For 2,000 freezers a year, a line is needed that takes compressed ethane from the oil separator to the filter drier in the machine base, at a pressure that a switch limits to 25 bar. Measured from the cabinet's centre line and the base's front wall, the separator's outlet is at 140 mm right and 462 mm back and the drier's inlet at 108 mm left and 365 mm back; both open to the right, 352 mm above the floor, and take 8 mm of tube in an 8.2 mm bore. A propane pipe of 8 mm lies between them at the same height, 410 mm back, and turns down at 110 mm right, while another 8 mm pipe runs from front to back at 195 mm right, 358 mm up.

Both sockets face the same way at the same height, so a flat U joins them with two bends. I make it from 8 mm copper tube with a 0.8 mm wall on a CNC bender, about 410 mm long. At the 25 bar limit the wall sees 2.5 × 6.4 / 1.6 = 10 MPa.

The straight way is barred by the propane pipe, so the U goes round the right of it. Its cross leg stands at 170 mm right. That leaves 52 mm to the pipe that turns down at 110 mm and 17 mm to the one at 195 mm.

The bends have a 16 mm radius, twice the diameter. With the cross leg 30 mm beyond the separator's mouth, 14 mm of straight tube remains outside the socket before the bend begins, so the round end goes fully home and the torch can reach the joint.

CAD program (build123d, mm):

```python
"""Separator line."""

from build123d import *

SOCKET = 8
JOINT_Z = 352
SEPARATOR = (120, 474)
SEPARATOR_OUT = -12
FOOT = 50
DRIER = 100
RISER = (-250, 365)
SEPARATOR_LINE = 8, 0.8, 16, [(132, SEPARATOR[1] + SEPARATOR_OUT, JOINT_Z), (170, SEPARATOR[1] + SEPARATOR_OUT, JOINT_Z), (170, RISER[1], JOINT_Z), (RISER[0] + FOOT + DRIER - 2 * SOCKET, RISER[1], JOINT_Z)]
CUT = Mode.SUBTRACT


def pipe(d, wall, radius, corners):
    with BuildPart() as tube:
        with BuildLine() as path:
            FilletPolyline(*corners, radius=radius)
        with BuildSketch(Plane(corners[0], z_dir=Vector(corners[1]) - Vector(corners[0]))):
            Circle(d / 2)
            if wall:
                Circle(d / 2 - wall, mode=CUT)
        sweep(path=path.line)
    return tube.part


result = pipe(*SEPARATOR_LINE)
```
